The left wall of a small jewellery box for a child's bedroom. It ties the decks, back and front together, and two drawers slide along it. Heights are from its bottom edge.

- Outline fixed by the lid and back: 115 mm deep, 123 mm high.
- Three decks, each 3 mm thick, with undersides at 0, 31 and 62 mm.
- Back board, 3 mm thick, full height, flush with the rear edge.
- Front board, 3 mm thick, from 62 mm to the top, flush with the front edge. Below it the front is open for drawers.
- All these boards are 161 mm long; the clear width between the two side walls is 159 mm.
- The box may be carried by its lid: 10 N through the joints.
- No more than 40 g, with a decorated surface.
- 50,000 a year.

The boards are 2 mm longer than the clear width, so each end has to enter this wall by 1 mm. I make it from 3 mm MDF, sawn, routed and wrapped in printed paper. It weighs about 30 g; at 4 mm it would pass 40 g.

Three grooves, 1 mm deep, take the decks and leave 2 mm of board behind them. They are 3.3 mm wide, so a thick sheet and its glue still go in. They run right through from front to rear, so the cutter never stops inside the board. The lowest is open at the bottom edge.

A 3 mm wide rebate along the whole rear edge seats the back. The one at the front starts at 65 mm, where the top groove already makes room for the foot of the front board. Below that the inner face stays plain for the drawers. The rear rebate alone gives 3 x 123 = 369 mm² of glue face, ample for 10 N.

The part in FreeCAD (millimetres):

```python
"""Left side. Lies with its inner face up; front is the sign of x at its front edge."""

import FreeCAD as App
import Part
from FreeCAD import Vector

DEPTH = 115
HEIGHT = 123
BOARD, GROOVE, GROOVE_W = 3, 1, 3.3  # the grooves take a thick sheet and its glue
OPENING = 28
DECKS = [k * (BOARD + OPENING) for k in range(3)]  # undersides of bottom, shelf and compartment floor
FLOOR = DECKS[2] + BOARD


def groove(x, y, width, height):
    """Cutter for a groove in the inner face, centred on x and rising from y."""
    return Part.makeBox(width, height, GROOVE, Vector(x - width / 2, y, BOARD - GROOVE))


front = -1

board = Part.makeBox(DEPTH, HEIGHT, BOARD, Vector(-DEPTH / 2, 0, 0))
grooves = [groove(0, z, DEPTH, GROOVE_W) for z in DECKS]
grooves.append(groove(-front * (DEPTH - BOARD) / 2, 0, BOARD, HEIGHT))
grooves.append(groove(front * (DEPTH - BOARD) / 2, FLOOR, BOARD, HEIGHT - FLOOR))

result = board.cut(grooves[0].multiFuse(grooves[1:])).removeSplitter()
Part.show(result)
```
